Keep dust out of a drone's electronics, where a fan draws 11 m³/h of air in through two equal side openings. Each opening is 7 mm high and 44 to 49 mm long, in an upright wall 12 mm high, and reaches up to the underside of the lid. A water-repellent mesh 0.2 mm thick already covers it; this part is glued on behind, in the free space inside the lid. The fan is a small axial one that can't work against much resistance. Damp air from -20 to 40 °C passes through. With two in each drone, 20,000 are needed a year.

A small axial fan stalls against a dense filter, so I choose open-cell foam, only 3 mm thick. Half of 11 m³/h through some 320 mm² would be nearly 5 m/s at free flow. The filter will cut that, and how far has to be measured.

At 12 mm high the foam fills the wall from the lid's underside down, which leaves 5 mm below the opening for glue. Its length of 55 mm gives nearly 3 mm beyond each end. Glued there, it lets no air slip round the ends or the foot. The top has no such overlap, because the opening reaches right up to the lid. A thin bead of glue must therefore join the foam's top edge to the lid's underside along its whole length, or dust gets in over it.

It is a plain rectangle with 1 mm corners, cut from sheet on a steel-rule die. It has no left or right hand and no front or back, so it can't be fitted wrongly.

The part in FreeCAD (millimetres):

```python
"""Air filter."""

import FreeCAD as App
import Part
from FreeCAD import Vector

FILTER = (55, 12, 3)

length, width, height = FILTER
foam = Part.makeBox(length, width, height, Vector(-length / 2, -width / 2, 0))
foam = foam.makeFillet(1, [e for e in foam.Edges if e.BoundBox.ZLength > height / 2])

result = foam
Part.show(result)
```
